Under the three push buttons of a household robot lies its main circuit board, and a cover is wanted that keeps dust and stray drips off the parts round the keys and insulates them. Take the board's top face and the middle key as datum, with y toward the rear: the other keys stand at (±32.5, 3.5), each pressed by a plunger about 3.1 mm across that comes down from above, and two 2.2 mm screws at (±17, 12) pass through cover and board into posts below. The deck overhead is 13 mm above the board, plugs and leads up to 5.5 mm high must pass under the cover's edge, and 1,000,000 are needed a year.

The cover carries almost no load, so it is a thin tray moulded in PP, which insulates and shrugs off damp. Its wall is 1 mm, and a sprue in the top feeds it evenly.

The tray measures 99 × 43 mm. Its top lies 9.6 mm above the board, 3.4 mm below the deck. The skirt is only 3.5 mm deep and stops 6.1 mm above the board, so plugs and leads pass beneath it. It leans 5° and leaves the mould easily.

Two hollow posts reach down to the board and set the height. The screw heads sit at their feet, so one pair of screws clamps cover and board together and the posts do not bend the top. Each plunger has a 3.6 mm hole with a lead-in, about 0.25 mm clear all round: enough to move freely, and a small path for drips.

The model, in OpenSCAD:

```openscad
// Board shield, in the robot's own frame: the middle key stands at x = 0, y = -124, and the board's top face lies at z = 61.6; y runs toward the rear and z up.

$fn = 96;
eps = 0.01;

WALL = 1.8;
DRAFT = 1;
LEAD_IN = 0.4;
CLEAR = 2.6;
BUTTONS = [[0, -124], [32.5, -120.5], [-32.5, -120.5]];
BOARD_Z = 60;
BOARD_T = 1.6;
SHIELD_SCREWS = [[17, -112], [-17, -112]];
SHIELD = [-43, 56, -131, -88];
SHIELD_TOP = 71.2;
SHIELD_T = 1;

SHIELD_R = 5;
SHIELD_DRAFT = 5;
RIM = SHIELD_TOP - 3.5;
top = BOARD_Z + BOARD_T;

// A rounded block that leans inward toward z1; its outline at the rim is the shield's, grown all round.
module block(z0, z1, grow = 0) {
    r = SHIELD_R + grow;
    hull()
        for (x = [SHIELD[0] + SHIELD_R, SHIELD[1] - SHIELD_R],
             y = [SHIELD[2] + SHIELD_R, SHIELD[3] - SHIELD_R])
            translate([x, y, z0])
                cylinder(h = z1 - z0,
                         r1 = r - (z0 - RIM) * tan(SHIELD_DRAFT),
                         r2 = r - (z1 - RIM) * tan(SHIELD_DRAFT));
}

// Round posts from z0 down to z1, d across at their tip z1.
module posts(points, d, z0, z1, lean = DRAFT) {
    for (p = points)
        translate([p[0], p[1], z1])
            cylinder(h = z0 - z1, r1 = d / 2, r2 = d / 2 + (z0 - z1) * tan(lean));
}

// Holes through the top, with a lead-in at their mouth.
module seats(points, d) {
    posts(points, d, SHIELD_TOP + eps, SHIELD_TOP - SHIELD_T - eps, 0);
    posts(points, d, SHIELD_TOP + eps, SHIELD_TOP - LEAD_IN, 45);
}

difference() {
    union() {
        difference() {
            block(RIM, SHIELD_TOP);
            block(RIM - eps, SHIELD_TOP - SHIELD_T, -SHIELD_T);
        }
        posts(SHIELD_SCREWS, 6.8, SHIELD_TOP - SHIELD_T + eps, top);
    }
    posts(SHIELD_SCREWS, 4.8, SHIELD_TOP + eps, top + WALL);
    posts(SHIELD_SCREWS, CLEAR, SHIELD_TOP + eps, top - eps, 0);
    seats(BUTTONS, 3.6);
}
```
